We need a target for inductive position sensors on a rail vehicle. The same piece is used on the floor, on a sheet deck and on the 20 mm wide top edge of a steel stand. Every seat offers two M8 fixing points 50 mm apart, in line with that edge.

Measured from the seat, the sensor's face passes at 58 mm on the floor and at 62 mm on the deck and stand. Its range is 20 mm on steel. The floor sensor is 80 mm long in the direction of travel, which there is the line of the fixing points, and must have lost the target once the vehicle is 80 mm off its place. On the deck and stand the sensor is 40 mm square and travels across that line.

There is no load, but people may step on it. Indoors; 120 a year.

The sensor needs a steel face within 20 mm, and nothing may touch it. A height of 50 mm leaves 8 mm on the floor and 12 mm on the deck, so one piece serves all seats.

I saw it from 50 × 30 mm S235 bar, 80 mm long, then drill and paint it. With an 80 mm sensor, an 80 mm target has no overlap left at 80 mm offset, as asked. A bent bracket would save steel but could be trodden out of shape.

Two 9 mm holes, 50 mm apart, run right through for long M8 screws. They are countersunk so that no head stands up toward the sensor. The countersinks are 18 mm across, which leaves 6 mm of the 30 mm width on each side.

CAD program (CadQuery, mm):

```python
"""Station flag."""

import cadquery as cq

CLEAR = {3: 3.4, 4: 4.5, 5: 5.5, 6: 6.6, 8: 9, 10: 11, 12: 13.5, 16: 17.5}
FLAG_W = 30
FLAG_TOP = 50
FLAG_SCREW = 25
HANGER_W = 80


def span(half):
    return -half, half


def sunk_holes(body, m, *spots, under=0):
    """Through holes countersunk for ISO 10642 screws, whose heads lie so far under the face."""
    return body.pushPoints(spots).cskHole(CLEAR[m], 2 * (1.12 * m + under), 90)


def make_station_flag():
    """The steel that an inductive sensor sees. Its top face, toward the sensor, is z = 0; it stands on its seat at z = -50."""
    body = cq.Workplane("XY").rect(FLAG_W, HANGER_W).extrude(-FLAG_TOP)
    return sunk_holes(body, 8, *[(0, y) for y in span(FLAG_SCREW)])


result = make_station_flag()
```
